A floor-standing measuring machine needs height adjustment at nine places: four floor feet under its cabinet legs and five mounts under its stone base. This part gives each adjuster its thread.

- Adjusters: M16 stems, which pass right through and are locked by a nut 8 mm high.
- Legs: steel tube 40 x 40 mm, wall 3 mm, outer corner radius 4 mm. The part closes the lower end, and sheet covers lie flat against the tube's outside.
- Mounts: the part stands on a steel tube with a flat 52 mm wide and a 17 mm hole. Between the flat and the mount's hexagon there are about 30 mm, lock nut included.
- Load: the machine weighs up to 450 kg with work. On an uneven floor two feet may carry it all, 2.2 kN each.
- It is joined to the frame for life.
- 1,800 a year.

One part can serve both places if it suits the tighter limit of each. In plan that is the leg: a 40 mm square with 4 mm corners ends flush with the tube, and the weld follows the tube's edge. Where the covers lie over it, the bead is ground flush, so that they stay flat. The same square stands well inside the 52 mm flat.

In height the mount decides. 30 mm less the 8 mm nut leaves 22 mm. I take 16 mm plate, which gives one diameter of M16 thread and leaves about 6 mm to adjust. The load is no problem: 2,200 N on the stem's 157 mm² is 14 MPa.

S235 welds readily to the tube. The outline is laser-cut, then the hole is drilled and tapped right through, as the stem has to come out at the far side. 12 mm of steel remains beside the thread at its narrowest.

The model, in OpenSCAD:

```openscad
// Thread plate.

$fn = 96;

LEG = 40;
TUBE_R = 4;
NUT_PLATE = 16;  // thickness of the M16 thread plates
THREAD_D = 16;
eps = 0.01;

module rounded_square(size, r) {
    offset(r) square(size - 2 * r, center = true);
}

difference() {
    linear_extrude(NUT_PLATE) rounded_square(LEG, TUBE_R);
    translate([0, 0, -eps]) cylinder(d = THREAD_D, h = NUT_PLATE + 2 * eps);
}
```
